- Turns a robot's gripper without end and houses the motor that works the fingers.
- Datum: the mouth of the fixed collar, 62 mm across. Distances run back from it unless stated.
- Bearings, 40 × 52 × 7 mm: at 5 to 12 mm and 53 to 60 mm.
- Seal lip for a 45 mm shaft: at 0 to 4 mm.
- Drive gear, bore 39.94 mm, gripping at 28 to 47 mm.
- Palm: its back stands 9 mm ahead; four M4 screws at ±16.8 and ±21.6 mm.
- Grip motor: 32 mm across, 88 mm long, face at 14 mm; 17 mm spigot, four M3 threads on a 25 mm circle.
- Lead screw for the fingers: its 16 mm hub turns on the motor's shaft, inside the spindle, from 11.5 mm forward; its thrust washer, 21 mm across, bears on the spindle's front face.
- Camera lead, 1.4 mm, passing beside the motor.
- Slip ring rotor: 35.1 mm across, at 125 to 133 mm, with two M3 threads across it.
- Load: 22 N m of torque; 8 kg held 230 mm ahead of the front bearing.
- Water jets and grit at the seal. 30 a year.

The motor sets the inside and the bearings the outside. A 35.2 mm bore leaves 1.6 mm round the motor for the camera's lead, and the wall under the 40 mm seats is then 2.4 mm. That is ample: 22 N m shears it with about 4 MPa, and the gear, 0.08 mm tight, squeezes it with about 140 MPa, a third of its yield at most.

I turn it from aluminium 7075-T6 bar, so that all seats are in line. Everything goes on from the tail, whose first 66 mm are relieved to 39 mm, so that bearings and gear bind only ahead of that. A snap ring groove behind the rear bearing keeps the stack together.

In front, a shoulder stops the front bearing and leads to the 45 mm seal land. Bare aluminium would wear under the lip, so the land is hard anodised and polished. A 62 mm flange matches the collar and takes the palm's screws. Inside it a wall, 23 mm thick from the palm's face back, carries the motor, with its screw heads sunk 4 mm.

The model, in CadQuery:

```python
"""Roll spindle. Turns the palm and holds the grip motor; z along the hand, toward the palm, with the collar's mouth at z = 181. Its tail is relieved, so that bearings and gear slide up to their seats."""

import cadquery as cq

CLEARANCE = {2.5: 2.9, 3: 3.4, 4: 4.5, 5: 5.5, 6: 6.6, 8: 9}
CAP_HEAD = {2.5: 4.5, 3: 5.5, 4: 7, 5: 8.5, 6: 10, 8: 13, 12: 18}
LEAD_IN = 0.4
SEAT = 0.02  # interference of a bearing's ring; seats of bearings, dowels, keys and seals that stand at their nominal size are k5, H7 on m6, N9 and H8
INPUT_SEAL = (45, 52, 4)
BOX_L = 121
BULKHEAD_T = 12
NOSE_L = 25
COLLAR_L = 23
COLLAR_D = 62
SPINDLE_BORE = 35.2
GRIP_MOTOR_PCD, GRIP_MOTOR_SPIGOT = 25, 17
COLLAR_END = BOX_L + BULKHEAD_T + NOSE_L + COLLAR_L
ROLL_SEAL, ROLL_BEARING_SUNK = INPUT_SEAL, 5  # the seal lies in the collar's mouth, lip outward, and the front bearing behind it
PALM_AT = COLLAR_END + 9
FLANGE_SCREWS = [(s * 16.8, t * 21.6) for s in (1, -1) for t in (1, -1)]
SPINDLE_BACK, GRIP_MOTOR_AT, SNAP_RING, ROTOR_SCREW_AT = 48, PALM_AT - 23, (38.5, 43.1, 1.5), 4  # the slip ring's leads are plugged to the grip motor in the 23 mm behind it

face, r, groove, bore = PALM_AT, (40 + SEAT) / 2, BOX_L - SNAP_RING[2] - 0.1, SPINDLE_BORE / 2
shoulder, land = COLLAR_END - ROLL_BEARING_SUNK, ROLL_SEAL[0] / 2

# (radius, z) corners, revolved about z
profile = [
    (bore, SPINDLE_BACK + LEAD_IN),
    (bore + LEAD_IN, SPINDLE_BACK),
    (19.5, SPINDLE_BACK),
    (19.5, groove - 5),
    (r, groove - 3),
    (r, groove),
    (SNAP_RING[0] / 2, groove),
    (SNAP_RING[0] / 2, BOX_L),
    (r, BOX_L),
    (r, shoulder),
    (land - 0.7, shoulder),
    (land, shoulder + 1.5),
    (land, COLLAR_END + 1),
    (COLLAR_D / 2, COLLAR_END + 1),
    (COLLAR_D / 2, face - 1),
    (COLLAR_D / 2 - 1, face),
    (GRIP_MOTOR_SPIGOT / 2, face),
    (GRIP_MOTOR_SPIGOT / 2, GRIP_MOTOR_AT),
    (bore, GRIP_MOTOR_AT),
]
spindle = cq.Workplane("XZ").polyline(profile).close().revolve(360, (0, 0, 0), (0, 1, 0))

spindle = (
    spindle.faces(">Z")
    .workplane(origin=(0, 0, face))
    .polarArray(GRIP_MOTOR_PCD / 2, 45, 360, 4)
    .cboreHole(CLEARANCE[3], CAP_HEAD[3] + 1, 4, face - GRIP_MOTOR_AT)
    .pushPoints(FLANGE_SCREWS)
    .hole(4, 8)
    .pushPoints([(16, 0)])
    .hole(3.1, face - GRIP_MOTOR_AT)  # for the camera's lead, which runs beside the motor
)

# Across the spindle's tail, into the slip ring's rotor.
rotor_screws = (
    cq.Workplane("YZ", origin=(0, 0, SPINDLE_BACK + ROTOR_SCREW_AT))
    .circle(CLEARANCE[3] / 2)
    .extrude(COLLAR_D / 2, both=True)
)
spindle = spindle.cut(rotor_screws)

result = spindle
```
